Our skid for a generator set has a steel pipe across each end, 114.3 outside with an 8.5 wall. Crane slings go round the pipe's ends, on the 45 mm that stick out beyond the skid beam. Please design what closes each pipe end and stops the sling from slipping off.

Take the pipe's axis at its end face as datum. The ground is 118 below it, and the part must stay at least 30 clear of the ground. Nothing limits it outward.

Two of the four ends may carry the whole 5 t, so 25 kN each. A sling that leans out by 15° then pushes the part off with 6.5 kN, over about 60 mm of its edge. It lives outdoors in mud and is dragged about. We need 600 a year.

The part is a lip and a lid in one, so a plain disc does both jobs. It is laser-cut from 10 mm S235 plate and welded to the pipe's end, which keeps mud and water out.

At 155 diameter it stands (155 - 114.3) / 2 = 20 mm proud of the pipe all round. That catches the sling and leaves room for a fillet weld on the pipe's outside. The rim clears the ground by 118 - 77.5 = 40 mm.

With the 6.5 kN right at the rim, the lip bends with 6500 × 20.35 = 132,000 N mm. Over 60 mm of 10 mm plate (1000 mm³) that is 132 MPa, against a yield of 235. The disc has no holes and no right way round, so it fits any of the four ends.

The laser leaves square edges on the rim, and a loaded sling that leans out bears on one of them and can be cut. So both edges of the rim are milled to a 3 mm radius, all round; with both done, the disc still fits either way round. The radius alone is not enough: an edge counts as sharp while its radius is less than the sling's thickness, and a sling for 25 kN is thicker than 3 mm. So the lifting instructions must also call for an edge protector between sling and rim.

The model, in FreeCAD:

```python
"""Drag cap.

The pipe's axis is Y. The origin is in the middle of the plate, 5 mm outside the pipe's end face.
"""

import FreeCAD as App
import Part
from FreeCAD import Vector

DRAG_CAP_D = 155
FOOT_T = 10
RIM_R = 3  # on both edges of the rim; the sling still needs an edge protector

disc = Part.makeCylinder(DRAG_CAP_D / 2, FOOT_T, Vector(0, -FOOT_T / 2, 0), Vector(0, 1, 0))
result = disc.makeFillet(RIM_R, [edge for edge in disc.Edges if isinstance(edge.Curve, Part.Circle)])
Part.show(result)
```
